- Top piece of an air-cleaning robot: it covers the outlet and lets part of the air through. The rest escapes below it.
- Datum: robot axis and the upper rim of the ring beneath, z = 0.
- Ring: 96 mm outside radius. Air rises through four curved openings in it, between 47 and 65 mm radius.
- Two posts on the ring, about 6 mm across, at (0, ±14), with their tops at z = 8.4.
- A loose steel cap, 56 mm across and 2 mm thick, hides the middle. It is held by a magnet 10 mm across and 3 mm high, and must lie flush.
- Keep fingers out of the air path.
- Highest point: z = 20 at most.
- It is wiped daily, and 200 are made a year.

Thirty slots, a sunk middle and a recess for the cap would mean much cutting on every piece. Injection moulding in ABS gives them all at once, with blades in the cavity forming the slots. The wall is 2.5 mm. With upright sides, the disc would drag on the blades as it leaves the mould. So the sides of the slots, screw holes, well, recess and rim have a draft of 1° each, which shifts a side 3 mm high by only 0.05 mm.

The disc matches the ring's 96 mm radius and rises as a low dome from a 5 mm rim to z = 16. Its slots are at most 3 mm wide, too narrow for a finger, and run from 38 to 62 mm radius, over most of the ring's openings. Together they give about 20 cm² at their narrow lower ends.

In the middle, a well rests on the two posts at z = 8.4. Two 3.2 mm holes take small screws down into them. Above the well's 2.5 mm floor there is room for the 3 mm magnet. A recess 56.4 mm across and 2 mm deep then holds the cap flush and hides both screws.

The model, in build123d:

```python
"""Disc."""

from build123d import *

SIDES = (1, -1)  # left, right


def pair(x, dy, y=0):
    return [(x, y + j * dy) for j in SIDES]


CLEAR = {2.9: 3.2, 3: 3.4, 4: 4.5, 4.2: 4.5, 5: 5.5, 6: 6.6, 10: 10.5}
MOULD_WALL, MOULD_DRAFT = 2.5, 1
DISC_R = 96
DISC_Z = 1189
DISC_RIM = 5
DISC_TOP = 1205
SLOT_COUNT, SLOT_W, SLOT_IN, SLOT_OUT = 30, 3, 38, 62
CAP_D, CAP_T = 56, 2
DISC_SCREWS, DISC_SEAT = pair(0, 14), 1197.4


def disc_body(wall=0):
    """A low dome with a well for its screws; with wall, the room under it."""
    top, r, land = DISC_TOP - DISC_Z - wall, DISC_R - wall, CAP_D / 2 + 3
    well = DISC_SEAT - DISC_Z + MOULD_WALL - wall
    lean = 0.0175 * MOULD_DRAFT  # mm per mm of height
    rim = (r - (DISC_RIM - 0.7 * wall) * lean, DISC_RIM - 0.7 * wall)
    middle = [(land - 3, well)] if wall else [(land - 5, well), (land - 5 + (top - CAP_T - well) * lean, top - CAP_T),
                                              (CAP_D / 2 + 0.2, top - CAP_T), (CAP_D / 2 + 0.2 + CAP_T * lean, top)]
    with BuildPart() as body:
        with BuildSketch(Plane.XZ) as section:
            with BuildLine():
                Polyline(rim, (r, 0), (0, 0), (0, well), *middle, (land, top))
                ThreePointArc((land, top), (SLOT_OUT, top - 3.5), rim)
            make_face()
            fillet(section.vertices().sort_by_distance((r, DISC_RIM))[0], 4 - wall)
        revolve(axis=Axis.Z)
    return body.part


with BuildPart() as disc:
    add(disc_body())
    add(disc_body(MOULD_WALL), mode=Mode.SUBTRACT)
    with BuildSketch(Plane.XY.offset(DISC_TOP - DISC_Z)):  # slots and screw holes narrow downward, away from the cavity
        with PolarLocations((SLOT_IN + SLOT_OUT) / 2, SLOT_COUNT):
            SlotOverall(SLOT_OUT - SLOT_IN, SLOT_W)
        with Locations(*DISC_SCREWS):
            Circle((CLEAR[2.9] + 0.3) / 2)  # leaves 3.2 mm at the well's underside
    extrude(amount=DISC_Z - DISC_TOP, taper=MOULD_DRAFT, mode=Mode.SUBTRACT)

result = disc.part
```
